Each slot of a servo motor's stator needs insulation between the copper and the iron.

The slot, measured from the motor's axis, starts under the tooth tips at radius 46.6 mm, where it is 5.9 mm wide. Its flanks open by 5 degrees each and end in a full round of 4.1 mm radius, at radius 64 mm. The iron is 150 mm long, with sharp stamped edges at both ends.

Requirements:
- insulate a winding fed by a 460 V drive, also where it leaves the iron;
- leave room for 51 mm2 of copper in round wire, put in from the bore side;
- leave the bore side open for a separate closing piece;
- stand up by itself while the coils are drawn in;
- bear varnishing, and a winding whose thermal switches open at 155 C.

72,000 a year.

A stiff channel keeps its shape while the coils are drawn in, where loose paper can shift. So the liner is a laminate of glass cloth and class H (180 C) epoxy resin, cured in a mould to its section. It is sawn from long lengths, and its only cutting is to length. Glass wears a saw, so the blade is a diamond one, and the dust is drawn off.

The section follows the slot's flanks and round bottom with a 0.5 mm wall and stays open toward the bore. About 102 mm2 remains inside, up to the tooth tips, for the closing piece and the 51 mm2 of copper. The copper fills half of it, which round wire can reach.

Legs that reach right up to the tooth tips have no play in the slot's depth, so a liner or a stack slightly off size jams as the liner is pushed in from the end. The legs therefore end at radius 46.9 mm, which gives 0.3 mm of play. Across the slot they need none, as they are free at the bore side and spring inward. The closing piece covers the gap at the tooth tips: its own legs lie inside the liner's and lap them by 3.2 mm.

The length is 156 mm. That leaves a 3 mm cuff beyond each end of the iron, so the wire doesn't bend over a stamped edge and the path from copper to iron is longer.

Phenolic laminate that can be hot-formed would be simpler to shape, but it has a paper or cotton base and is rated for about 120 C, which misses the 155 C by some 35 C. The glass laminate's 180 C is 25 C above it. That laminate's ageing at 155 C, in the varnish, has to be tested.

CAD program (FreeCAD, mm):

```python
"""Slot liner, moulded of glass cloth and class H epoxy resin."""

import math
import FreeCAD as App
import Part
from FreeCAD import Vector

SHEET, SHEETS = 0.5, 300
STACK = SHEET * SHEETS
SLOTS = 36
SLOT_ANGLE = 360 / SLOTS
TOOTH = 2.2
SLOT_TOP = 46.6
SLOT_BOTTOM = 64
SLOT_R = (SLOT_BOTTOM * math.sin(math.pi / SLOTS) - TOOTH / 2) / (1 + math.sin(math.pi / SLOTS))  # the slot's round bottom
LINER = 0.5
CUFF = 3
LEG_PLAY = 0.3  # from the legs to the tooth tips, so that the liner doesn't jam as it is pushed in


def tan(degrees):
    return math.tan(math.radians(degrees))


def slot_half_width(x, inset=0):
    """The teeth have parallel flanks."""
    return x * tan(SLOT_ANGLE / 2) - (TOOTH / 2 + inset) / math.cos(math.radians(SLOT_ANGLE / 2))


def slot_points(inset):
    """The slot on +X from the ends of the liner's legs outward, inset from the iron."""
    top, bottom = SLOT_TOP + LEG_PLAY, SLOT_BOTTOM - inset
    radius, half = SLOT_R - inset, math.radians(SLOT_ANGLE / 2)
    # the round bottom starts where it is tangent to the flank
    x, y = bottom - radius - radius * math.sin(half), radius * math.cos(half)
    width = slot_half_width(top, inset)
    return [Vector(top, width, 0), Vector(x, y, 0), Vector(bottom, 0, 0), Vector(x, -y, 0), Vector(top, -width, 0)]


outer = slot_points(0)
inner = slot_points(LINER)
profile = Part.Wire([
    Part.LineSegment(outer[0], outer[1]).toShape(),
    Part.Arc(outer[1], outer[2], outer[3]).toShape(),
    Part.LineSegment(outer[3], outer[4]).toShape(),
    Part.LineSegment(outer[4], inner[4]).toShape(),
    Part.LineSegment(inner[4], inner[3]).toShape(),
    Part.Arc(inner[3], inner[2], inner[1]).toShape(),
    Part.LineSegment(inner[1], inner[0]).toShape(),
    Part.LineSegment(inner[0], outer[0]).toShape(),
])
liner = Part.Face(profile).extrude(Vector(0, 0, STACK + 2 * CUFF))

result = liner
Part.show(result)
```
